- The face on which a welding robot carries its tool, 12 a year.
- Tool side: ISO 9409-1-63-4-M6, with a 40 mm pilot bore and a 6 mm pin.
- Datum: the output face of the roll drive. The tool face lies 14 mm ahead of it.
- The output is 60 mm across and has six M4 threads on a 50 mm circle and a 4 mm dowel on that circle, midway between two threads. The drive's fixed case ends 4 mm behind the datum.
- A guard tube, 22 mm outside, is bonded into the part and turns with it. Cables pass through the tube.
- Tool: 8 kg. Roll torque: 34 N m at peak.
- Tools are changed often, among spatter.

Two bolt circles, 50 and 63 mm, must fit in a short flange, and the tool's threads see frequent use. C45 steel suits both. The part is turned from bar and its holes are drilled.

It is 80 mm across and 17 mm thick. A 3 mm recess in the back centres it on the drive's output, and 1 mm remains to the fixed case. The front has the 40 mm pilot, 6 mm deep.

The six M4 screws go in from the tool side. Their heads are sunk 5 mm, 1 mm below the face, so the tool lies flat. They sit at 30° from the axis and the tool's threads at 45°, which keeps metal between them.

The M6 threads are 9 mm deep, one and a half diameters, and stay blind. The 22.1 mm bore leaves 0.1 mm for the guard tube's adhesive.

CAD program (CadQuery, mm):

```python
"""Tool flange. z runs toward the tool: the datum, the drive's output face, lies at z = 24 and the tool face at z = 38."""

import cadquery as cq

LEAD_IN = 0.5
PITCH = {6: 1}
TAP_DRILL = {6: 5}
CLEARANCE = {4: 4.5}
COUNTERBORE = {4: 8}
J6_GEAR_LENGTH, J6_GEAR_OUT_D = 24, 60
J6_GEAR_OUT = (50, 6, 4)  # circle, count, thread
RECESS = 3  # every link is piloted this deep on its reducer's output
J6_DRIVE_SHAFT = 30
SHAFT_WALL = 3
GUARD_TUBE_GAP = 1
BOND = 0.1
FLANGE_X = 170
WRIST_X = 132
TOOL_FLANGE_D, TOOL_PCD, TOOL_PILOT, TOOL_PILOT_L, TOOL_PIN = 80, 63, 40, 6, 6  # ISO 9409-1-63-4-M6
TOOL_FLANGE_T = FLANGE_X - WRIST_X - J6_GEAR_LENGTH + RECESS

TOOL_Z = FLANGE_X - WRIST_X
TOOL_BORE = J6_DRIVE_SHAFT - 2 * (SHAFT_WALL + GUARD_TUBE_GAP) + BOND
TOOL_PIN_AT = (-TOOL_PCD / 2, 0)

# The disc with its bore, tool pilot and recess, and a lead-in on every square outer edge
body = (
    cq.Workplane("XY", origin=(0, 0, TOOL_Z - TOOL_FLANGE_T))
    .circle(TOOL_FLANGE_D / 2)
    .extrude(TOOL_FLANGE_T)
    .faces(">Z")
    .workplane(origin=(0, 0, TOOL_Z))
    .cboreHole(TOOL_BORE, TOOL_PILOT, TOOL_PILOT_L)
    .faces("<Z")
    .workplane(origin=(0, 0, TOOL_Z - TOOL_FLANGE_T))
    .hole(J6_GEAR_OUT_D, RECESS)
    .edges(">Z or <Z")
    .chamfer(LEAD_IN)
    .edges(cq.selectors.RadiusNthSelector(0))
    .chamfer(LEAD_IN)
)

# From the tool face: the screws into the reducer, the tool's threads and its pin
circle, count, screw = J6_GEAR_OUT
body = (
    body.faces(">Z")
    .workplane(origin=(0, 0, TOOL_Z))
    .polarArray(circle / 2, 180 / count, 360, count)
    .cboreHole(CLEARANCE[screw], COUNTERBORE[screw], 5)
    .polarArray(TOOL_PCD / 2, 45, 360, 4)
    .cboreHole(TAP_DRILL[6], 6, 9, 9 + 3 * PITCH[6])
    .pushPoints([TOOL_PIN_AT])
    .hole(TOOL_PIN, 10)
)

# The dowel hole in the face on the reducer
dowel_d, dowel_length = 4, 8
TOOL_FLANGE_PIN = (
    cq.Workplane("XY", origin=(circle / 2, 0, J6_GEAR_LENGTH))
    .circle(dowel_d / 2)
    .extrude(dowel_length / 2 + 1)
)

result = body.cut(TOOL_FLANGE_PIN)
```
